Job: the fixed half of a powered artificial knee, on top of the shank. Datum is the knee axis, x forward, z up, y across.

- The moving hub needs a gap of 40 mm. It turns 90 degrees on a 12 mm shaft, in two bushes of 14 mm outside and 8 long. The shaft's head, 15 mm across and 1.9 thick, must end flush at y = 30.
- A brake of 42 mm diameter bolts on at y = −30: four M3 on a 32 mm circle at 45 degrees, pilot 24 mm and 1.8 long.
- The shank's flange lies at z = −26, 60 mm wide, from x = −9 to 23.5. Screws: two M5 from above at (1, ±13), two M4 from below at (11, ±24).
- When straight, the hub's nose, 30 mm wide and ending at x = 24.5, comes down in front with up to 80 N m. At 90 degrees its rear flat arrives at x = −9. Rubber blocks of 4.5 x 19 x 3 mm, glued in, cushion both.

While the nose lies on its stop, the shaft presses the fork upward with up to 6,540 N. Five a year.

One piece keeps the two bush seats in line, so I mill the fork from 7075-T6 and ream both seats from one side before the gap is opened.

Each cheek is a 42 mm disc, 10 mm thick, matching the brake. That thickness holds an 8 mm bush and a 2 mm recess: 24 mm wide for the brake's pilot, 16 for the shaft's head. The bushes see 6,540 / (2 × 12 × 8) = 34 MPa.

A lip in front, 12.5 mm below the axis, stops the straight leg. 80 N m at 19.5 mm is 4,100 N. The rubber lies in a bed there and stands 0.5 mm proud, so it is squeezed first; then about 145 mm² of metal takes the rest at 28 MPa. The bed is larger than the rubber, which needs room to bulge. A notch in the rear edge holds the second block likewise.

Behind the lip the floor is 5 mm thick, enough to sink the M5 heads out of the hub's way.

CAD program (build123d, mm):

```python
"""Knee fork."""

import math
from build123d import *

LEAD_IN = 0.4  # chamfer on recesses and bush seats
PITCH = {2: 0.4, 2.5: 0.45, 3: 0.5, 4: 0.7, 5: 0.8, 6: 1}
CLEAR = {2: 2.4, 2.5: 2.9, 3: 3.4, 4: 4.5, 5: 5.5, 6: 6.6}
SUNK_HEAD = 2.24  # ISO 10642: head diameter over thread diameter
PAD_T = 3
PAD_PROUD, PAD_BED_L, PAD_BED_W, PAD_BED_CORNER, PAD_NOTCH_CORNER = 0.5, 6.6, 22.5, 3.2, 1.6
PAD_X = 19.5
BUSH_WALL = 1
FORK_W, FORK_GAP, FORK_FOOT, FORK_FLOOR, FORK_REAR = 60, 40, -26, -21, -9
CHEEK_D, FORK_BLEND, FORK_POCKET_CORNER = 42, 4.5, 5.5
LIP_TOP, LIP_REAR, LIP_FRONT, LIP_BELLY, LIP_FOOT_X = -12.5, 15, 26, (25.4, -19.5), 23.5
FORK_SUNK_SCREW, FORK_CHEEK_SCREW, FORK_CHEEK_SEAT = (1, 13), (11, 24), -30
KNEE_SHAFT = 12
KNEE_BUSH_L = 8
SHAFT_HEAD_ROOM = 16
CHEEK_RECESS = (FORK_W - FORK_GAP) / 2 - KNEE_BUSH_L
BRAKE_PCD = 32
BRAKE_PILOT_D = 24


def turned(point, angle):
    """A point (x, z) turned about y, the way that the knee bends."""
    c, s = math.cos(math.radians(angle)), math.sin(math.radians(angle))
    return point[0] * c - point[1] * s, point[0] * s + point[1] * c


UP = (0, 0, 1)
DOWN = (0, 0, -1)
NEAR = (0, -1, 0)
SIDES = (-1, 1)
ON_FLOOR = (Align.CENTER, Align.CENTER, Align.MIN)


def corners(sketch, *points):
    """The corners of a sketch that lie nearest to the points."""
    return [sketch.vertices().sort_by_distance(p)[0] for p in points]


def at(x, y, z, out=UP):
    """A place on a face, whose z points out of the work."""
    return Plane((x, y, z), z_dir=out).location


def spun(*points):
    """A solid of revolution about z, from points (radius, z)."""
    return Solid.revolve(Face(Wire.make_polygon([(r, 0, z) for r, z in points])), 360, Axis.Z)


def cut(places, tool):
    with Locations(*places):
        add(tool, mode=Mode.SUBTRACT)


def bore(places, d, depth, lead=0.0):
    """Flat-bottomed or through holes, with a lead-in."""
    mouth = [(d / 2 + lead, 0), (d / 2, -lead)] if lead else [(d / 2, 0)]
    cut(places, spun((0, 0), *mouth, (d / 2, -depth), (0, -depth)))


def tapped(places, d, grip):
    """Blind threads for screws that enter by grip: tapped two pitches further, and drilled two more."""
    core, thread = (d - PITCH[d]) / 2, grip + 2 * PITCH[d]
    drilled = thread + 2 * PITCH[d]
    cut(places, spun((0, 0), (d / 2, 0), (d / 2, -thread), (core, -thread), (core, -drilled), (0, -drilled - core * math.tan(math.radians(20)))))


def countersunk(places, d, depth):
    bore(places, CLEAR[d], depth, (SUNK_HEAD * d - CLEAR[d]) / 2)


def four_on(pcd):
    return [turned((pcd / 2, 0), 45 + 90 * k) for k in range(4)]


FORK_SUNK_SCREWS = [at(FORK_SUNK_SCREW[0], s * FORK_SUNK_SCREW[1], FORK_FLOOR) for s in SIDES]
FORK_CHEEK_SCREWS = [at(FORK_CHEEK_SCREW[0], s * FORK_CHEEK_SCREW[1], FORK_CHEEK_SEAT, DOWN) for s in SIDES]

r = CHEEK_D / 2
with BuildPart() as fork:
    with BuildSketch(Plane.XZ) as outline:
        with BuildLine():
            Polyline((LIP_FRONT, LIP_TOP), (FORK_REAR, LIP_TOP), (FORK_REAR, FORK_FOOT), (LIP_FOOT_X, FORK_FOOT))
            ThreePointArc((LIP_FOOT_X, FORK_FOOT), LIP_BELLY, (LIP_FRONT, LIP_TOP))
        make_face()
        Circle(r)
        fillet(corners(outline, (math.sqrt(r * r - LIP_TOP ** 2), LIP_TOP), (FORK_REAR, -math.sqrt(r * r - FORK_REAR ** 2))), FORK_BLEND)
    extrude(amount=FORK_W / 2, both=True)
    with Locations((0, 0, LIP_TOP)):  # gap for the thigh hub
        Box(2 * CHEEK_D, FORK_GAP, CHEEK_D, align=ON_FLOOR, mode=Mode.SUBTRACT)
    with BuildSketch(Plane.XY.offset(FORK_FLOOR)):
        with Locations((LIP_REAR, 0)):
            RectangleRounded(2 * CHEEK_D, FORK_GAP, FORK_POCKET_CORNER, align=(Align.MAX, Align.CENTER))
    extrude(amount=CHEEK_D, mode=Mode.SUBTRACT)
    with BuildSketch(Plane.XY.offset(LIP_TOP)):  # bed of the extension buffer, with room for it to bulge
        with Locations((PAD_X, 0)):
            RectangleRounded(PAD_BED_L, PAD_BED_W, PAD_BED_CORNER)
    extrude(amount=PAD_PROUD - PAD_T, mode=Mode.SUBTRACT)
    with BuildSketch(Plane.XY.offset(FORK_FOOT)):  # notch for the flexion buffer
        with Locations((FORK_REAR, 0)):
            RectangleRounded(2 * (PAD_T - PAD_PROUD), PAD_BED_W, PAD_NOTCH_CORNER)
    extrude(amount=FORK_FLOOR - FORK_FOOT, mode=Mode.SUBTRACT)
    for s, room in zip(SIDES, (BRAKE_PILOT_D, SHAFT_HEAD_ROOM)):  # recesses for the brake's pilot and the shaft's head, and the bushes' seats
        bore([at(0, s * FORK_W / 2, 0, (0, s, 0))], room, CHEEK_RECESS, LEAD_IN)
        bore([at(0, s * (FORK_W / 2 - CHEEK_RECESS), 0, (0, s, 0))], KNEE_SHAFT + 2 * BUSH_WALL, KNEE_BUSH_L, LEAD_IN)
    bore([at(x, -FORK_W / 2, z, NEAR) for x, z in four_on(BRAKE_PCD)], 3, (FORK_W - FORK_GAP) / 2)  # M3
    countersunk(FORK_SUNK_SCREWS, 5, FORK_FLOOR - FORK_FOOT)
    tapped([Pos(0, 0, FORK_FOOT - FORK_CHEEK_SEAT) * p for p in FORK_CHEEK_SCREWS], 4, 10 - (FORK_FOOT - FORK_CHEEK_SEAT))

result = fork.part
```
